- Carries both wheels of a small cart and turns with them.
- Datum: the cart's middle; distances outward on each side, in mm.
- Cart sides: wood, from 28.25 to 30.75, with plain 2.3 holes. The axle runs in them.
- Collars: soft plastic, bore 1.95, from 31.25 to 33.75, pressed on. They leave 0.5 play to the wood.
- Wheels: plastic, middle plane at 37.4. The hub's bore narrows to 1.95 over its last 2 and ends on a lip at 39.5, which the axle's end must meet.
- Load: 25 N on each wheel when a hand presses on the cart.
- Everything is pushed on by hand, under 100 N.
- Slow running on dry tables, about 40 rpm at most.
- 20,000 a year.

Bending decides the material. With all the end play on one side, the wheel's middle stands 8.4 mm from the middle of the wood: 25 × 8.4 = 210 N·mm, which in 2 mm wire is 267 MPa. Hard-drawn 23MnB4 takes that without staying bent.

The axle is a straight wire 79 mm long, so both ends reach the wheels' lips. The ends are pointed with 0.3 mm chamfers, to start easily in the bores.

A straight knurl runs from each chamfer to 8.25 mm from the tip. Its crests stand at 2.05 mm, 0.1 mm over the bores of collar and wheel, and they still pass through the 2.3 mm holes during assembly. Between the knurls the wire stays plain: even when the axle has shifted by its full 0.5 mm, no knurl runs in the wood. There is no head or step, so either end goes in first.

CAD program (build123d, mm):

```python
"""Axle, along z from one tip at z = 0; the cart's middle is at z = 39.5."""

from build123d import *

PLY = 2.5
WIRE = 2
KNURL_D = 2.05  # over the rolled crests
KNURL_DEPTH = 0.12  # what the grooves displace makes the crests
KNURL_TEETH = 12
WIRE_CHAMFER = 0.3
TRACK = 80  # over the wheels' hubs
HUB_LIP = 0.5  # the axle's end stops on it
AXLE_L = TRACK - 2 * HUB_LIP
AXLE_PLAY = 0.5  # between each collar and the cart: the wheels run free on the thickest sheet
SHOULDER_W = 51.5
CART_W = SHOULDER_W + 2 * PLY  # between the sides
SIDE_Y = (CART_W + PLY) / 2
AXLE_COLLAR_Y = SIDE_Y + PLY / 2 + AXLE_PLAY
AXLE_KNURLS = ((0, AXLE_L / 2 - AXLE_COLLAR_Y), (AXLE_L / 2 + AXLE_COLLAR_Y, AXLE_L))


def outline(*corners):
    """A polygon of corners (x, y) or (x, y, radius)."""
    with BuildSketch() as shape:
        Polygon(*[corner[:2] for corner in corners], align=None)
        for x, y, radius in (corner for corner in corners if len(corner) == 3):
            fillet(shape.vertices().sort_by_distance((x, y, 0))[0], radius)
    return shape.sketch


def blank(length, *middle):
    """Half the section (r, z) of a round wire with chamfered ends and any given corners between them; the axle has none."""
    radius, tip = WIRE / 2, WIRE / 2 - WIRE_CHAMFER
    return [(0, 0), (tip, 0), (radius, WIRE_CHAMFER), *middle, (radius, length - WIRE_CHAMFER), (tip, length), (0, length)]


AXLE_BLANK = blank(AXLE_L)
section = AXLE_BLANK
knurls = AXLE_KNURLS

length = section[-1][1]
with BuildPart() as wire:
    with BuildSketch(Plane.XZ):
        add(outline(*section))
    revolve(axis=Axis.Z)
    for start, end in knurls:
        low, high = max(start, WIRE_CHAMFER), min(end, length - WIRE_CHAMFER)
        with BuildSketch(Plane.XY.offset(low)):  # crests
            Circle(KNURL_D / 2)
        extrude(amount=high - low)
        with BuildSketch(Plane.XY.offset(start)):  # grooves
            with PolarLocations(KNURL_D / 2 + KNURL_DEPTH, KNURL_TEETH):
                RegularPolygon(2 * KNURL_DEPTH, 4)
        extrude(amount=end - start, mode=Mode.SUBTRACT)

result = wire.part
```
